- Job: hold the fixed side of a robot's waist reducer above the machine's base.
- All heights are from the base's underside. The base's deck lies at 160, with a 400 mm H7 pilot 10 deep. Sixteen M12 screws come up through it on a 496 mm circle.
- The reducer's fixed face lies at 230, is 330 mm across, and has twelve M16 threads on a 274 mm circle that can be reached only from below. Its oil drain opens in that face, 113 mm from the axis and midway between two threads, inside a 12 × 3 O-ring that lies in a groove in the face.
- The reducer's turning case starts at 236 and must not be touched.
- A cable bundle passes through the middle and needs 100 mm.
- Loads: 18 kN m overturning, 7.8 kN m of torque, 8 kN down.
- Indoors, splashing water. 1,000 a year.

Both sets of screws come from below, so the piece is a hollow drum: a wide foot with threads, a wall, and a top flange with through holes. I sand-cast it in ductile iron round a single core.

The foot is 550 mm across and 24 thick, all of it thread for the M12. Overturning pulls the worst of these with 4 × 18 / (16 × 0.496) = 9 kN. The wall is 18 mm thick at 416 across; 18 kN m gives only about 8 MPa there, so it's stiff. The flange is 20 mm thick under the M16 heads, and its 196 mm bore leaves the cables ample room.

The top ends at 235, 1 mm below the turning case, with the reducer sunk 5 mm into a 330 mm seat that centres it. A spigot 9 mm long centres the foot.

The drain runs down from the seat into a radial hole in the flange, and ends at an M12 × 1.5 plug outside.

The model, in FreeCAD:

```python
"""Waist pedestal."""

import math
import FreeCAD as App
import Part
from FreeCAD import Vector

STOCK = 3
LEAD_IN = 0.6
PILOT_PLAY = 0.14
PITCH = {3: 0.5, 4: 0.7, 5: 0.8, 6: 1, 8: 1.25, 10: 1.5, 12: 1.75, 14: 2, 16: 2, 24: 3}
CLEAR = {3: 3.4, 4: 4.5, 5: 5.5, 6: 6.6, 8: 9, 10: 11, 12: 13.5, 16: 17.5, 24: 28}
TAP_DRILL = {3: 2.5, 4: 3.3, 5: 4.2, 6: 5, 8: 6.8, 10: 8.5, 12: 10.2, 16: 14, 24: 21}
UP = App.Rotation()
DOWN = App.Rotation(Vector(1, 0, 0), 180)
FORE = App.Rotation(Vector(1, 0, 1), 180)
DECK_UNDER = 136
DECK_TOP = 160
WAIST_FOOT_D, WAIST_FOOT_TOP, WAIST_FOOT_R, WAIST_SPIGOT_D = 550, 184, 248, 400
WAIST_SPLIT = 236
WAIST_SCREWS = 16
PEDESTAL_D, PEDESTAL_ROOM, PEDESTAL_BORE, PEDESTAL_UNDER, PEDESTAL_TOP = 416, 380, 196, 208, WAIST_SPLIT - 1
WAIST_HUB_D, WAIST_HUB_Z, WAIST_HUB_R, WAIST_DRAIN_R, WAIST_DRAIN_Z = 330, 230, 137, 113, 218  # the reducer's fixed face


def polar(r, angle):
    return r * math.cos(math.radians(angle)), r * math.sin(math.radians(angle))


def circle_of(r, count, start=0):
    return [polar(r, start + 360 * k / count) for k in range(count)]


def turned(profile):
    """A solid of revolution about Z, from (diameter, z) corners."""
    points = [Vector(d / 2, 0, z) for d, z in profile]
    face = Part.Face(Part.makePolygon(points + points[:1]))
    return face.revolve(Vector(0, 0, 0), Vector(0, 0, 1), 360)


def drilled_depth(kind, d, depth):
    """How deep a drill's full diameter goes."""
    return depth + (3 * PITCH[d] if kind == "tap" else 0)


def drill_size(kind, d, fine):
    if kind == "tap":
        return round(d - fine + 0.01, 1) if fine else TAP_DRILL[d]
    return d


def cutter(kind, at, out, d, depth, fine=0):
    """The metal that a machined feature takes away."""
    deep, drill = drilled_depth(kind, d, depth), drill_size(kind, d, fine)
    if kind == "face":
        shape = turned([(0, 0), (d, 0), (d, depth), (0, depth)])
    elif kind == "seat":
        shape = turned([(0, 0), (d + 2 * LEAD_IN, 0), (d, -LEAD_IN), (d, -deep), (0, -deep)])
    else:
        step = [(d, -depth), (drill, -depth)] if drill < d else []
        shape = turned([(0, 0), (d, 0), *step, (drill, -deep), (0, -deep - 0.3 * drill)])
    shape.Placement = App.Placement(Vector(*at), out)
    return shape


WAIST_FOOT_SCREWS = circle_of(WAIST_FOOT_R, WAIST_SCREWS, 180 / WAIST_SCREWS)
WAIST_HUB_SCREWS, HUB_SCREW_SEAT = circle_of(WAIST_HUB_R, 12, 15), PEDESTAL_UNDER + 2
WAIST_DRAIN = (PEDESTAL_D / 2 + 1, 0, WAIST_DRAIN_Z)
PEDESTAL_SPIGOT_D, PEDESTAL_SPIGOT_WIDTH = WAIST_SPIGOT_D - 2 * PILOT_PLAY, 9
PEDESTAL_CUTS = [
    # top
    cutter("face", (0, 0, PEDESTAL_TOP), UP, PEDESTAL_D + 4, STOCK + 1),
    # reducer seat
    cutter("seat", (0, 0, PEDESTAL_TOP), UP, WAIST_HUB_D, PEDESTAL_TOP - WAIST_HUB_Z),
    # screw seats
    *[cutter("face", (*p, HUB_SCREW_SEAT), DOWN, 28, STOCK + 1) for p in WAIST_HUB_SCREWS],
    # reducer screws
    *[cutter("hole", (*p, PEDESTAL_TOP), UP, CLEAR[16], PEDESTAL_TOP - PEDESTAL_UNDER + 2) for p in WAIST_HUB_SCREWS],
    # foot screws
    *[cutter("tap", (*p, WAIST_FOOT_TOP), UP, 12, WAIST_FOOT_TOP - DECK_TOP + 4) for p in WAIST_FOOT_SCREWS],
    # oil way
    cutter("hole", WAIST_DRAIN, FORE, 10.5, WAIST_DRAIN[0] - WAIST_DRAIN_R + 4),
    cutter("hole", (WAIST_DRAIN_R, 0, WAIST_HUB_Z), UP, 8, WAIST_HUB_Z - WAIST_DRAIN_Z),
    # drain plug
    cutter("tap", WAIST_DRAIN, FORE, 12, 16, fine=1.5)]


def pedestal_skin():
    end = DECK_TOP - PEDESTAL_SPIGOT_WIDTH
    return turned([(0, end), (WAIST_SPIGOT_D + 2 * STOCK - 1, end), (WAIST_SPIGOT_D + 2 * STOCK, DECK_TOP - STOCK), (WAIST_FOOT_D - 1, DECK_TOP - STOCK),
                   (WAIST_FOOT_D, WAIST_FOOT_TOP - 10), (WAIST_FOOT_D - 20, WAIST_FOOT_TOP), (PEDESTAL_D + 24, WAIST_FOOT_TOP), (PEDESTAL_D + 1, WAIST_FOOT_TOP + 12),
                   (PEDESTAL_D - 1, PEDESTAL_TOP + STOCK), (0, PEDESTAL_TOP + STOCK)])


def pedestal_room():
    return turned([(0, DECK_UNDER), (PEDESTAL_ROOM, DECK_UNDER), (PEDESTAL_ROOM, PEDESTAL_UNDER - 8), (PEDESTAL_ROOM - 16, PEDESTAL_UNDER),
                   (PEDESTAL_BORE, PEDESTAL_UNDER), (PEDESTAL_BORE, PEDESTAL_TOP + 25), (0, PEDESTAL_TOP + 25)])


d, end = PEDESTAL_SPIGOT_D, DECK_TOP - PEDESTAL_SPIGOT_WIDTH
pedestal = pedestal_skin().cut(pedestal_room())
pedestal = pedestal.cut(turned([(d - 2 * LEAD_IN, end), (WAIST_FOOT_D + 2, end), (WAIST_FOOT_D + 2, DECK_TOP), (d, DECK_TOP), (d, end + LEAD_IN)]))
pedestal = pedestal.cut(PEDESTAL_CUTS)

result = pedestal.removeSplitter()
Part.show(result)
```
